Needed 60 times a year, this piece closes the right side of a welded machine bed 3830 mm long and 500 mm high, and stiffens it against a gantry that rolls along the top with up to 1.55 kN on this side. From the bed's front lower corner, legs 200 mm wide stand at 100, 1915 and 3730 mm. Between them runs a tube 100 mm high along the lower edge, and another runs along the whole upper edge. Alone, the upper tube would sink 0.18 mm between legs, and 0.05 mm is wanted. Four 3 mm sensor leads pass through at 3250 mm along and 273 mm up, and an M6 earth connection belongs at 1745 mm along and 128 mm up. Electrical boxes are carried on the outside.

A plate on edge is the cheapest way to add depth here, because it ties the upper and lower tubes into one tall girder. At 3 mm thick and 500 mm high it has 3 × 500³ / 12 = 31 million mm⁴, six times that of the upper tube. The sag drops from 0.18 to about 0.025 mm.

It is one flat piece of S235, 3830 x 500 mm, laser-cut and welded to legs and tubes. It has no folds, so it lies flat on the frame and gives the boxes a plain face.

The two holes are cut with the outline. One is 16 mm, for a grommet round the four leads. The other is 6.6 mm, for the M6 earth stud. The coat is masked at the stud so that the contact is bare steel.

The part in OpenSCAD (millimetres):

```openscad
// Right skin, as it stands in the machine: x from the machine's middle to the right, y to the rear, z up from the floor. The bed's front lower corner is at y = 155, z = 152.

$fn = 96;
eps = 0.01;

CLEARANCE_M6 = 6.6;

BED_Y = [155, 3985];
FRAME_X = [728, 928];
SKIN = 3;
BED_TOP = 652;
BED_LOW = 152;
SIDE_X = FRAME_X[1] + SKIN;
SENSOR_WAY = [3405, 425, 16];  // y, z, diameter
BED_EARTH = [1900, 280];       // y, z

module block(x, y, z) {
    translate([x[0], y[0], z[0]])
        cube([x[1] - x[0], y[1] - y[0], z[1] - z[0]]);
}

// A hole through the skin, along x.
module drill(y, z, d) {
    translate([FRAME_X[1] - eps, y, z])
        rotate([0, 90, 0])
            cylinder(d = d, h = SKIN + 2 * eps);
}

difference() {
    block([FRAME_X[1], SIDE_X], BED_Y, [BED_LOW, BED_TOP]);
    drill(SENSOR_WAY[0], SENSOR_WAY[1], SENSOR_WAY[2]);
    drill(BED_EARTH[0], BED_EARTH[1], CLEARANCE_M6);
}
```
